Please design the plate that closes the underside of a robot arm's cast base, so that wiring and a belt drive inside are out of reach. Take the arm's vertical axis as datum, with y towards the rear.

The base has a recess 4 mm deep in its underside. Its outline is a circle of 189 mm joined to a rectangle 131 mm wide that runs back to y = 160.5, with 7.5 mm corners. Six M3 threads, 8 mm deep, open in the recess floor at (±61, −61), (±83, 22) and (±58, 153). The base then stands flat on a table, so nothing may project below the recess.

The plate carries only its own weight. Expect cardboard dust and the odd splash on the table. We build 200 arms a year, with one plate each.

The depth of the recess settles the thickness. An M3 button head is 1.65 mm high, so 4 − 1.65 leaves 2.35 mm; a 2 mm sheet keeps the heads 0.35 mm off the table.

The plate is flat and carries nothing, so it is laser-cut from galvanised steel, which needs no paint in a place that nobody sees. There are no bends and no tool to pay for.

The outline follows the recess with 0.5 mm of play all round: a disc of 188 mm and a tail 130 mm wide that ends at y = 160, with 7 mm corners. That play takes up the tolerance of both cut edges. The six holes are 3.4 mm, the normal clearance for M3, and keep at least 5 mm of metal to the edge. There is no gasket, so the plate keeps fingers and coarse dirt out but doesn't seal.

CAD program (build123d, mm):

```python
"""Floor plate."""

from build123d import *

CLEAR = {2.5: 2.9, 3: 3.4, 4: 4.5, 5: 5.5, 6: 6.6, 8: 9, 10: 11}
FLOOR_THICK = 2
FLOOR_R = 94
FLOOR_TAIL = (130, 160)
FLOOR_SCREWS = [(-61, -61), (61, -61), (-83, 22), (83, 22), (-58, 153), (58, 153)]


def floor_outline(grow=0.0):
    with BuildSketch() as sketch:
        Circle(FLOOR_R + grow)
        with Locations((0, FLOOR_TAIL[1] / 2)):
            RectangleRounded(FLOOR_TAIL[0] + 2 * grow, FLOOR_TAIL[1] + 2 * grow, 7 + grow)
    return sketch.sketch.face()


with BuildPart() as part:
    with BuildSketch():
        add(floor_outline())
        with Locations(FLOOR_SCREWS):
            Circle(CLEAR[3] / 2, mode=Mode.SUBTRACT)
    extrude(amount=FLOOR_THICK)

result = part.part
```
